- 400 a year, for two-finger robot grippers that lift kettles and coffee servers.
- The part links two pairs of swinging levers to a jaw, and keeps the jaw parallel.
- Datum: the inner pivot, with y toward the jaw's tip and x away from the gripper's centre plane.
- Levers: 5 mm pins at (0, 0) and (15, -15), fixed in the levers and turning in this part. The levers of each pair stand 8.2 mm apart.
- Jaw: a slot 8.1 mm wide that starts at y = 8.5 and ends at y = 25.7. Its M3 screws pass at (-3.35, 14.54) and (4.65, 20.54).
- When the gripper is shut, the centre plane is at x = -12.35, and an opposite finger stands beyond it.
- Load: 53 N along x at y = 59.5, and 7.4 N of weight square to the plate.
- Finish: white paint.

Nearly all the load lies in one plane, so a flat plate does it: 6061, laser cut from 10 mm plate, with both faces milled to 7.85 to 7.9 mm. The paint is at most 0.05 mm thick a face, and the holes are plugged for it. The part is then no more than 8 mm over the paint, which leaves at least 0.1 mm of play each side in the 8.2 mm between the levers, and fits the jaw's slot.

8 mm plate as rolled would save the milling, but does not hold that size: it can be 0.2 mm or more too thick, and paint comes on top. At 8.3 mm the part would enter neither the slot nor the levers.

The pivot holes are reamed to 5.05 mm so that the pins turn freely, and have at least 4.6 mm of metal round them. The two jaw holes are tapped M3. The end stops 0.2 mm short of the slot's floor, so the screws and not the end set the jaw.

The inner edge stays 3 mm from the centre plane, so shut fingers never touch. At the lower jaw screw the plate is 20 mm wide. There 53 N on a 45 mm lever gives about 5 N/mm², so the gap sets the thickness, not strength.

The model, in FreeCAD:

```python
"""Finger, drawn in the gripper's place: x from its centre plane, y from the face of the robot's tool flange.

The inner pivot, the brief's datum, lies at (12.35, 128.46). The plate, before paint, lies from z = 0 to 7.9.
"""

import math
import FreeCAD as App
import Part
from FreeCAD import Vector


def sin(angle):
    return math.sin(math.radians(angle))


def cos(angle):
    return math.cos(math.radians(angle))


def polar(r, angle, z=0):
    return Vector(r * cos(angle), r * sin(angle), z)


def rounded_corners(corners):
    """For each corner (u, v, radius) of a line: where its arc starts, its centre, and the angle it turns by."""
    points, out = [complex(c[0], c[1]) for c in corners], []
    for k, (p, corner) in enumerate(zip(points, corners)):
        if len(corner) < 3:
            out.append((p, p, 0))
            continue
        a, b = p - points[k - 1], points[(k + 1) % len(points)] - p
        a, b = a / abs(a), b / abs(b)
        turn = math.atan2((b / a).imag, (b / a).real)
        start = p - a * corner[2] * math.tan(abs(turn) / 2)
        out.append((start, start + a * 1j * math.copysign(corner[2], turn), turn))
    return out


def on_arc(arc, share):
    start, centre, turn = arc
    return centre + (start - centre) * complex(math.cos(turn * share), math.sin(turn * share))


def outline(corners):
    """A face within lines and tangent arcs, from corners (u, v) or (u, v, radius)."""
    arcs = rounded_corners(corners)
    edges = []
    for arc, following in zip(arcs, arcs[1:] + arcs[:1]):
        a, b, c, d = [Vector(p.real, p.imag, 0) for p in (arc[0], on_arc(arc, 0.5), on_arc(arc, 1), following[0])]
        if arc[2]:
            edges.append(Part.Arc(a, b, c).toShape())
        if c.distanceToPoint(d) > 1e-6:
            edges.append(Part.LineSegment(c, d).toShape())
    return Part.Face(Part.Wire(edges))


OUTER_PIVOT, INNER_PIVOT, PIVOT_D = Vector(35, 59, 0), Vector(20, 74, 0), 5
KNUCKLE_LENGTH = 55
KNUCKLE_SHUT = 98
FINGER_THICK = 8  # at most, over the paint
FINGER_PAINT = 0.05  # at most, on each face; the bare plate is milled to 7.85 to 7.9
KNUCKLE_SPAN = polar(KNUCKLE_LENGTH, KNUCKLE_SHUT)
JAW_SCREWS = ((9, 143), (17, 149))
FINGER_END = 154


def hole(x, y, radius):
    return Part.makeCylinder(radius, FINGER_THICK + 2, Vector(x, y, -1))


finger = outline(
    [(3, FINGER_END, 2), (3, 127, 6), (27, 103, 7), (38, 114, 7), (23, 133, 6), (23, FINGER_END, 2)]
).extrude(Vector(0, 0, FINGER_THICK - 2 * FINGER_PAINT))
for pivot in (OUTER_PIVOT + KNUCKLE_SPAN, INNER_PIVOT + KNUCKLE_SPAN):
    finger = finger.cut(hole(pivot.x, pivot.y, PIVOT_D / 2 + 0.025))
for x, y in JAW_SCREWS:
    finger = finger.cut(hole(x, y, 1.5))

result = finger
Part.show(result)
```
